A frame carries the deck of a wafer cassette lift, hung from a casting's ledge on the operator's side. Datum: the ledge's top face, at the middle of its screw row.

- Ledge: 17.5 out to 9.5 in; M5 threads at 0 and ±92; 4 mm dowels, 5 high, 11 out at ±92.
- M10 × 0.75 levelling screws: 181.5 in at ±88, and 35.5 in at 0.
- Round each, a 33 × 15 bridge sinks to 11.4 high and its screw heads, 13.5 either side, to 9.7; crosswise at the near screw, 42° askew at the others, midline end nearer the operator.
- A sensor hangs through, 100 to 140 in, from 76 on the column's side to 52 beyond.
- Cord clip: M3, column-side edge, 106.5 in.
- A fixed arm passes 26 out.
- A hand puts 170 N down or 105 N up on one far screw.
- Wiped with isopropanol; 150 a year.

The far levelling screws stand well beyond the ledge, so the frame is a cantilever, and it is also lifted at every move. I mill it from 12.5 mm 6061 plate and open a window of 114 × 154. The sensor hangs through the window, which also saves 114 × 154 × 12.5 mm³, or 0.6 kg.

The bars beside the window are 25.5 wide. If one alone carries the far screw's 170 N, it sees 170 × 128 / (25.5 × 12.5² / 6) = 33 MPa, far below yield.

Pockets 1.7 deep, shaped like the bridges with 0.5 of play, let the deck sink to its lowest setting. Deeper bores take the screw heads. The levelling threads still keep 10.8 of length.

Three counterbored M5 screws hold the frame to the ledge. One dowel enters a round hole and the other a slot that points at it, so the frame drops on despite small errors of pitch. Both side edges are tapped M3 for a cord clip. The aluminium stays bare, as isopropanol does not harm it.

CAD program (build123d, mm):

```python
"""Platform frame.

The brief's datum lies at (254.5, 0, 0); +x points to the operator, +y away from the column and +z up.
"""

import math
from build123d import *

PITCH = {2: 0.4, 2.5: 0.45, 3: 0.5, 4: 0.7, 5: 0.8, 6: 1}
CLEAR = {2: 2.4, 2.5: 2.9, 3: 3.4, 4: 4.5, 5: 5.5, 6: 6.6}
BLIND_THREAD = {2: 5, 3: 7, 4: 8, 5: 9.5, 6: 12}
COUNTERBORE = {3: (6.5, 3.5), 4: (8, 4.5), 5: (10, 5.5)}
SMALL_MILLED_R = 3.5
DRILL_POINT = 0.3
DOWEL_D = 4
DOWEL_L = 12
DOWEL_OUT = 5
DOWEL_SLIP = DOWEL_D + 0.02
DOWEL_SLOT = (2, DOWEL_OUT + 1)  # travel and depth of the slot that takes the second pin of a pair
WEB_Y = (263.5, 272)
FRAME_T = 12.5
FRAME_Y = (59.5, WEB_Y[1])
FRAME_W = 205
WINDOW_Y, WINDOW_W, WINDOW_R = (87, 201), 154, 5.5
FRAME_SCREWS = [(254.5, v) for v in (-92, 0, 92)]
FRAME_DOWELS = [(265.5, v) for _, v in FRAME_SCREWS[::2]]
FRAME_CLIP_Y = 148
LEVEL_POINTS = [(73, -88), (73, 88), (219, 0)]  # the two far screws, then the near one
LEVEL_D = 10
LEAF_SCREW_PITCH = 27
LEAF_TURNS = (-42, 42, 180)
STOP_D = 15
STOP_W = 6
STOP_PLAY = 0.5
STOP_POCKET = 1.7
LEAF_SCREWS = [(y - s * LEAF_SCREW_PITCH / 2 * math.sin(math.radians(a)), v + s * LEAF_SCREW_PITCH / 2 * math.cos(math.radians(a)))
               for (y, v), a in zip(LEVEL_POINTS, LEAF_TURNS) for s in (-1, 1)]
WAYS = {"+x": ((1, 0, 0), (0, 1, 0)), "-x": ((-1, 0, 0), (0, 1, 0)), "+y": ((0, 1, 0), (1, 0, 0)),
        "-y": ((0, -1, 0), (1, 0, 0)), "+z": ((0, 0, 1), (1, 0, 0)), "-z": ((0, 0, -1), (1, 0, 0))}
UNDER = (Align.CENTER, Align.CENTER, Align.MAX)


def facing(way, x, y, z, turn=0):
    """A place whose z axis points the given way."""
    return Plane((x, y, z), x_dir=WAYS[way][1], z_dir=WAYS[way][0]).location * Rot(0, 0, turn)


def about(width, middle=0):
    return (middle - width / 2, middle + width / 2)


def patch(xs, ys, radius=0, mode=Mode.ADD):
    """A rectangle between limits, in a sketch."""
    with Locations((sum(xs) / 2, sum(ys) / 2)):
        if radius:
            RectangleRounded(xs[1] - xs[0], ys[1] - ys[0], radius, mode=mode)
        else:
            Rectangle(xs[1] - xs[0], ys[1] - ys[0], mode=mode)


def drill(way, mouths, d, depth):
    """Holes into a face that looks the given way."""
    with Locations(*[facing(way, *p) for p in mouths]):
        Cylinder(d / 2, depth, align=UNDER, mode=Mode.SUBTRACT)


def pilot(way, mouths, d, depth):
    """Blind holes that end in the drill's point."""
    drill(way, mouths, d, depth)
    with Locations(*[facing(way, *p) * Pos(0, 0, -depth) for p in mouths]):
        Cone(0, d / 2, DRILL_POINT * d, align=UNDER, mode=Mode.SUBTRACT)


def tap(way, mouths, m, depth=None):
    """Blind threads; the tap drill goes three pitches deeper."""
    depth = depth or BLIND_THREAD[m]
    drill(way, mouths, m, depth)
    pilot(way, mouths, m - PITCH[m], depth + 3 * PITCH[m])


def dowel_holes(way, mouths, d):
    """Blind holes, reamed one deeper than the pin goes."""
    pin_length = DOWEL_OUT if d > DOWEL_D else DOWEL_L - DOWEL_OUT
    drill(way, mouths, d, pin_length + 1)
    pilot(way, mouths, DOWEL_D - 0.2, pin_length + 2.5)


def slip_holes(way, mouths):
    """A hole and a slot that points at it, so that a pair of dowels enters whatever the error of its pitch."""
    dowel_holes(way, mouths[:1], DOWEL_SLIP)
    with BuildSketch(Plane(mouths[1], x_dir=Vector(mouths[0]) - Vector(mouths[1]), z_dir=WAYS[way][0]), mode=Mode.PRIVATE) as slot:
        SlotCenterToCenter(DOWEL_SLOT[0], DOWEL_SLIP)
    extrude(slot.sketch, amount=-DOWEL_SLOT[1], mode=Mode.SUBTRACT)


def counterbore(way, mouths, m, depth):
    drill(way, mouths, CLEAR[m], depth)
    drill(way, mouths, *COUNTERBORE[m])


def at_height(points, z):
    return [(x, y, z) for x, y in points]


def stop_plan(play):
    """The outline of a bridge round a levelling screw, with play all round."""
    with BuildSketch() as plan:
        SlotCenterToCenter(LEAF_SCREW_PITCH, STOP_W + 2 * play, rotation=90)
        with Locations(Rot(0, 0, 90)):
            Circle(STOP_D / 2 + play)
        fillet(plan.vertices().sort_by_distance((0, 0, 0))[:4], SMALL_MILLED_R - play)
    return plan.sketch


pocket = stop_plan(STOP_PLAY)
with BuildPart() as frame:
    with BuildSketch():
        patch(FRAME_Y, about(FRAME_W))
        patch(WINDOW_Y, about(WINDOW_W), WINDOW_R, Mode.SUBTRACT)
    extrude(amount=FRAME_T)
    counterbore("+z", at_height(FRAME_SCREWS, FRAME_T), 5, FRAME_T)
    slip_holes("-z", at_height(FRAME_DOWELS, 0))
    drill("+z", at_height(LEVEL_POINTS, FRAME_T), LEVEL_D, FRAME_T)
    with BuildSketch(Plane.XY.offset(FRAME_T)):  # room for the bridges and their screw heads
        with Locations(*[Pos(point) * Rot(0, 0, turn) for point, turn in zip(LEVEL_POINTS, LEAF_TURNS)]):
            add(pocket)
    extrude(amount=-STOP_POCKET, mode=Mode.SUBTRACT)
    drill("+z", at_height(LEAF_SCREWS, FRAME_T), *COUNTERBORE[3])
    for way, v in zip(("-y", "+y"), about(FRAME_W)):  # for the cord's clip, left or right hand
        tap(way, [(FRAME_CLIP_Y, v, FRAME_T / 2)], 3)

result = frame.part
```
